Two air cylinders press the sheet down beside the ram while a punch press's clamps take a new grip. Each hangs from the crown by the part wanted here.

Datum: the cylinder's axis, at its lower end face; z up, x away from the turret.

- Cylinder: 65.5 square, 95 high, standing on z = 0, with four M6 x 110 screws on a 46.5 square put in from above.
- Its rod points down and carries a pad of 40 diameter, which must come out upward with the cylinder.
- Crown: flat underside at z = 320, with M12 threads at x = 94, y = ±27.
- Thrust: 1.2 kN, reacting upward on the cylinder.
- Keep clear: the turret at x below -80, passing clamps at x above 80 up to z = 45 and, with their plungers and levers, at x above 110 up to z = 170, and jaws below z = -65.
- Shop air, oil mist, constant vibration.
- 200 a year, one pattern for both sides.

The cylinder's screws need free height above it, so the top flange points away from it. That makes a Z: a 20 mm foot under the cylinder, an upright 14 thick and 80 wide beside it, and a flange that reaches x = 110 under the crown, well above the clamps.

The thrust acts 51 from the upright's middle: 1.2 kN x 51 = 61 N m. Where draft thins the upright to about 13, that gives 27 MPa. A rib stiffens it from about z = 69 up to the flange.

This shape suits a sand casting in GJS-600, which also stands vibration. It parts through the rib, with 1.5 degrees of draft, so it is symmetrical and serves both sides.

Only the cylinder's seat, the top and the screw seats are milled. A side cutter reaches under the flange for the M12 heads. The 42 bore lets the pad through.

CAD program (CadQuery, mm):

```python
"""Hold down bracket."""

import math
import cadquery as cq

CLEAR = {4: 4.5, 5: 5.5, 6: 6.6, 8: 9, 10: 11, 12: 13.5, 16: 17.5}
DRAFT = 1.5
CAST_FILLET = 5
CAST_STOCK = 4
CROWN_Z = 1320
CYLINDER_W = 65.5
CYLINDER_HOLES = 46.5
CYLINDER_SCREW_D = 6
HOLD_DOWN_Z = 1000
HOLD_DOWN_H, HOLD_DOWN_W, HOLD_DOWN_T, HOLD_DOWN_REACH, HOLD_DOWN_PAD = CROWN_Z - HOLD_DOWN_Z, 80, 20, (-40, 44, 110), (40, 12)
HOLD_DOWN_SCREW_D, HOLD_DOWN_SCREW_L = 12, 40
HOLD_DOWN_SCREWS_AT = [(94, -27), (94, 27)]
HOLD_DOWN_SEAT = HOLD_DOWN_H - HOLD_DOWN_T + 2
SEAT_CUTTER, SEAT_CUTTER_AT = (80, 10), [(108, -53), (108, 53)]  # a side cutter reaches under the flange for the screw heads' seats


def drafted(profile, width):
    """Lofts an outline to both sides of a casting's parting plane, with draft."""
    middle = profile.vals()[-1]
    side = middle.offset2D(-width / 2 * math.tan(math.radians(DRAFT)), "intersection")[0]
    front, back = [cq.Solid.makeLoft([middle, side.translate(cq.Vector(0, y, 0))], True) for y in (-width / 2, width / 2)]
    return cq.Workplane(obj=front).union(cq.Workplane(obj=back))


def hold_down_casting():
    """A ribbed Z, parted through its rib, with stock on both faces of its flange and on the cylinder's seat."""
    (toe, post, heel), top, t = HOLD_DOWN_REACH, HOLD_DOWN_H, HOLD_DOWN_T
    back, seat, flange = post + 14, CYLINDER_W / 2 + 2, HOLD_DOWN_SEAT - CAST_STOCK
    turn = math.atan2(CAST_STOCK + 2, 2)
    leg = 2 * math.tan(turn / 2)
    body = drafted(
        cq.Workplane("XZ")
        .moveTo(toe, -t)
        .lineTo(back - 8, -t)
        .tangentArcPoint((back, -t + 8), relative=False)
        .lineTo(back, flange - 8)
        .tangentArcPoint((back + 8, flange), relative=False)
        .lineTo(heel, flange)
        .lineTo(heel, top + CAST_STOCK)
        .lineTo(post, top + CAST_STOCK)
        .lineTo(post, -2 + 4)
        .tangentArcPoint((post - 4, -2), relative=False)
        .lineTo(seat + 2 + leg, -2)
        .tangentArcPoint((seat + 2 - leg * math.cos(turn), -2 + leg * math.sin(turn)), relative=False)
        .lineTo(seat, CAST_STOCK)
        .lineTo(toe, CAST_STOCK)
        .close(),
        HOLD_DOWN_W,
    )
    rib = drafted(
        cq.Workplane("XZ")
        .polyline([(post + 5, 60), (back + 12, 80), (heel - 10, top - t / 2), (post + 5, top - t / 2)])
        .close(),
        14,
    )
    # the inside corners where the rib meets the post and the flange
    along_post = cq.selectors.BoxSelector((back - 2, -8, 60), (back + 2, 8, flange - 7), boundingbox=True)
    along_flange = cq.selectors.BoxSelector((back - 2, -8, flange - 9), (heel - 10, 8, flange + 1), boundingbox=True)
    return body.union(rib).edges(along_post + along_flange).fillet(CAST_FILLET)


def block(xs, ys, zs):
    return cq.Workplane("XY").box(xs[1] - xs[0], ys[1] - ys[0], zs[1] - zs[0], centered=False).translate((xs[0], ys[0], zs[0]))


def level(z):
    return cq.Workplane("XY", origin=(0, 0, z))


toe, post, heel = HOLD_DOWN_REACH
sides = (-HOLD_DOWN_W, HOLD_DOWN_W)
seat = HOLD_DOWN_SEAT

result = (
    hold_down_casting()
    .cut(block((toe - 1, post - 2), sides, (0, 2 * CAST_STOCK)))
    .cut(block((0, heel + 1), sides, (HOLD_DOWN_H, HOLD_DOWN_H + 2 * CAST_STOCK)))
    .cut(level(-HOLD_DOWN_T).circle(HOLD_DOWN_PAD[0] / 2 + 1).extrude(HOLD_DOWN_T))
    .cut(level(seat - SEAT_CUTTER[1]).pushPoints(SEAT_CUTTER_AT).circle(SEAT_CUTTER[0] / 2).extrude(SEAT_CUTTER[1]))
    .cut(level(seat).pushPoints(HOLD_DOWN_SCREWS_AT).circle(CLEAR[HOLD_DOWN_SCREW_D] / 2).extrude(HOLD_DOWN_SCREW_L))
    .cut(level(-HOLD_DOWN_T).rarray(CYLINDER_HOLES, CYLINDER_HOLES, 2, 2).circle(CYLINDER_SCREW_D / 2).extrude(HOLD_DOWN_T))
)
```
